A gearmotor drives an upright worm, and their shafts need joining. Heights are from the motor's face. Its shaft is 8 mm across, ends at 20 mm and has a flat 1 mm deep from 5 mm up. The worm's stub, also 8 mm, begins at 21 mm, with the same flat up to 32 mm. The motor's mounting plate fills the first 8 mm and a bearing block starts at 35 mm. A wall stands 22 mm from the axis; keys can reach in only alongside it, from the front, where both flats face. The torque is 1.5 N m, or 1.75 N m at the current limit, in both directions. The motor is lined up on the worm before its plate is tightened. Two joints are needed a year.

There are 27 mm between plate and block. Since the motor is lined up by the worm itself, a rigid sleeve will do, and it adds no play or spring to the drive.

The sleeve is 25 mm long, which leaves 1 mm at each end. It grips 11 mm of the motor's shaft and 13 mm of the worm's. The bore is 8.02 mm, a close sliding fit that keeps both shafts in line.

One M4 set screw presses on each flat, at 5 and 19 mm from the lower end, both from the side the key can reach. At 1.75 N m the force at the shaft's surface is 1.75 / 0.004 = 440 N. An outside diameter of 18 mm gives each screw 5 mm of thread, about seven turns, which is enough in 6061 aluminium. The sleeve is turned and bored in one go, then the two holes are tapped in a jig.

The model, in build123d:

```python
"""Coupling. z = 0 is its lower end, 9 mm above the motor's face; x points to the front."""

from build123d import *

X = Vector(1, 0, 0)
Z = Vector(0, 0, 1)
DRIVE_SHAFT = 8
COUPLING_D = 18
COUPLING_L = 25
COUPLING_SCREWS = (5, 19)


def rod(at, along, d, length):
    return Solid.make_cylinder(d / 2, length, Plane(at, z_dir=along))


def turned(profile):
    with BuildPart() as part:
        with BuildSketch(Plane.XZ):
            Polygon(*profile, align=None)
        revolve(axis=Axis.Z)
    return part.part


def sleeve(d, bore, length, edge=0.4):
    return [(bore / 2 + edge, 0), (d / 2 - edge, 0), (d / 2, edge), (d / 2, length - edge), (d / 2 - edge, length), (bore / 2 + edge, length), (bore / 2, length - edge), (bore / 2, edge)]


COUPLING = sleeve(COUPLING_D, DRIVE_SHAFT + 0.02, COUPLING_L)

with BuildPart() as coupling:
    add(turned(COUPLING))
    add([rod(Z * z, X, 4, COUPLING_D) for z in COUPLING_SCREWS], mode=Mode.SUBTRACT)  # M4

result = coupling.part
```
